The drone is lifted by grips on its side rods. You design the half that faces the hull; the outer half exists. Any single grip may carry the whole 6.65 kg, wet, in a gloved hand.

Datum: the middle of the rod's axis, which lies in the seam. The rod is 8 mm, with two flats 6.8 mm apart, above and below, over the middle 106 mm. At the seam the outer half is 142 mm long and reaches from 18 mm above the axis to 14 below, with a horn at each end, about 15 mm long, down to 26 below. It has pilot holes for 2.2 x 16 tapping screws at -60, 0 and +60 mm, 8.7 below the axis. A 4.6 mm cable runs 21 below the axis through both horns. It must go in sideways from your side, over the outer half's lip, whose edge is 24.1 below. The hull is 51 mm from the rod's axis. 6,000 a year.

Nothing may turn or slide in the hand, yet a hole through the rod would weaken it where it bends most. So all three screws pass beside the rod, and eight ribs, 15 mm apart, close on the flats with 0.03 mm play. The flats' ends stop it sliding.

It is moulded in PC-ABS as a shell with 2 mm walls, 10.5 mm deep, so that the closed grip is 21 mm thick. The faces have draft and the outer edges are rounded for the hand. The ribs, 1.2 mm thick, also carry the shell.

The screw heads sit in this half, 7.5 mm from the seam, in bosses 7.4 mm wide. That leaves 8.5 mm of screw for the outer half.

The horns' edge starts at the seam, 20.1 mm below the axis, and leans back toward the face. The cable's seat cuts away its first 2 mm, so the horns really end 19.9 below. With the lip at 24.1 this makes a 4.2 mm throat: the 4.6 mm cable is squeezed by 0.4 mm, snaps in and stays, and can be taken out without undoing the grip.

The part in build123d (millimetres):

```python
"""Grip inner."""

import math
from build123d import *

SIDES = (-1, 1)
DRAFT = 1
ROD_D = 8
ROD_Z = 44
LEAD_D = 4.6
LEAD_Z = 23
GRIP_L, GRIP_T, GRIP_WALL = 142, 21, 2
GRIP_TOP, GRIP_BELLY, GRIP_HORN, HORN_L = 18, -14, -26, 15  # from the rod's axis
GRIP_SCREWS = [(x, -8.7) for x in (-60, 0, 60)]  # all three pass beside the rod
ROD_FLATS, KEY_T, KEY_PITCH, KEYS = 6.8, 1.2, 15, 8  # ribs in the grip sit on two shallow flats of the rod, against turning and sliding
ROD_FLAT_L = (KEYS - 1) * KEY_PITCH + KEY_T
CLIP_THROAT = 4


def aft(x, y=0, z=0):
    return Location(Plane((x, y, z), x_dir=(0, 1, 0), z_dir=(1, 0, 0)))


def outline(points, plane=Plane.XY):
    """A face through the points. A third number is the radius of the arc that ends there, positive anticlockwise."""
    with BuildSketch(mode=Mode.PRIVATE) as sketch:
        with BuildLine():
            for a, b in zip(points, [*points[1:], points[0]]):
                if len(b) == 3:
                    RadiusArc(a[:2], b[:2], -b[2])
                else:
                    Line(a[:2], b)
        make_face()
    face = sketch.sketch.face()
    return plane * (face if face.normal_at().Z > 0 else -face)


def turned(profile):
    """A profile of (r, z) revolved about z."""
    with BuildPart(mode=Mode.PRIVATE) as part:
        revolve(outline(profile, Plane.XZ), Axis.Z)
    return part.part


def tube(d, bore, z0, z1):
    return turned([(bore / 2, z0), (d / 2, z0), (d / 2, z1), (bore / 2, z1)])


def peg(origin, way, d, length, draft=DRAFT):
    """A round boss or core pin, d across at its origin, that widens by its draft."""
    return Solid.make_cone(d / 2, d / 2 + length * math.tan(math.radians(draft)), length, Plane(origin, z_dir=way))


def both_sides(half):
    return [*half, *[(-u, v) for u, v in reversed(half) if u]]


def grip_body(inset, start=0):
    """Half a grip: x along the rod, y toward its back, z from the seam to its face."""
    end, top, belly, horn, face = GRIP_L / 2 - inset, GRIP_TOP - inset, GRIP_BELLY + inset, GRIP_HORN + inset, GRIP_T / 2 - inset
    root = GRIP_L / 2 - HORN_L + 0.6 * inset
    with BuildPart(mode=Mode.PRIVATE) as body:
        with BuildSketch(Plane.XY.offset(start)) as side:
            add(outline(both_sides([(root - 6, belly), (root, horn), (end, horn), (end, top + 8)])))
            fillet(side.vertices().group_by(Axis.Y)[1], 5 + inset)
            fillet(side.vertices().group_by(Axis.Y)[0], 4 - inset)
        extrude(amount=face - start, taper=2)
        fillet(body.edges().group_by(Axis.Z)[-1], 3 - inset)
        back = [(horn - 1, start), (top, start), (top - 0.1, 1), (top - face - 0.6, face + 0.4, face + 0.4), (horn - 1, face + 0.4)]
        extrude(outline(back, Plane.YZ), GRIP_L, both=True, mode=Mode.INTERSECT)
    return body.part


def grip_half():
    with BuildPart(mode=Mode.PRIVATE) as half:
        add(grip_body(0))
        add(grip_body(GRIP_WALL, -1), mode=Mode.SUBTRACT)
        add([peg((x, y, 0), (0, 0, 1), 7.4, GRIP_T / 2 - 1) for x, y in GRIP_SCREWS])
        with BuildSketch():
            with Locations((0, -2.5)), GridLocations(KEY_PITCH, 1, KEYS, 1):
                Rectangle(KEY_T, 20)
        extrude(amount=GRIP_T / 2 - 1.2, taper=-0.6)
        add([rod_seat(), lead_seat()], mode=Mode.SUBTRACT)
    return half.part


def rod_seat():
    with BuildPart(mode=Mode.PRIVATE) as seat:
        Cylinder(ROD_D / 2 + 0.05, 2 * GRIP_L, rotation=(0, 90, 0))
        with Locations(*[(0, side * (ROD_FLATS + ROD_D + 0.06) / 2) for side in SIDES]):
            Box(ROD_FLAT_L + 2, ROD_D, 2 * ROD_D, mode=Mode.SUBTRACT)
    return seat.part


def lead_seat():
    return aft(-GRIP_L, LEAD_Z - ROD_Z) * tube(LEAD_D + 0.2, 0, 0, 2 * GRIP_L)


GRIP_SEAT = 7.5  # where the screw heads bear, from the seam
CLIP_EDGE = GRIP_HORN + GRIP_WALL - 0.1 + CLIP_THROAT  # where the inner half's horns end


def beyond(edge):
    """The horns' tips, from an edge that leans back toward the grip's face."""
    with BuildPart(mode=Mode.PRIVATE) as tips:
        extrude(outline([(2 * GRIP_HORN, -1), (edge - 0.1, -1), (edge + 1.2, 12), (2 * GRIP_HORN, 12)], Plane.YZ), GRIP_L, both=True)
    return tips.part


with BuildPart() as half:
    add(grip_half())
    add(grip_body(GRIP_WALL / 2) & beyond(CLIP_EDGE + GRIP_WALL + 0.3))
    add([beyond(CLIP_EDGE), lead_seat()], mode=Mode.SUBTRACT)
    with Locations(*GRIP_SCREWS):
        add(turned([(0, -1), (1.35, -1), (1.25, GRIP_SEAT), (2.3, GRIP_SEAT), (2.4, GRIP_T / 2 + 1), (0, GRIP_T / 2 + 1)]), mode=Mode.SUBTRACT)

result = half.part
```
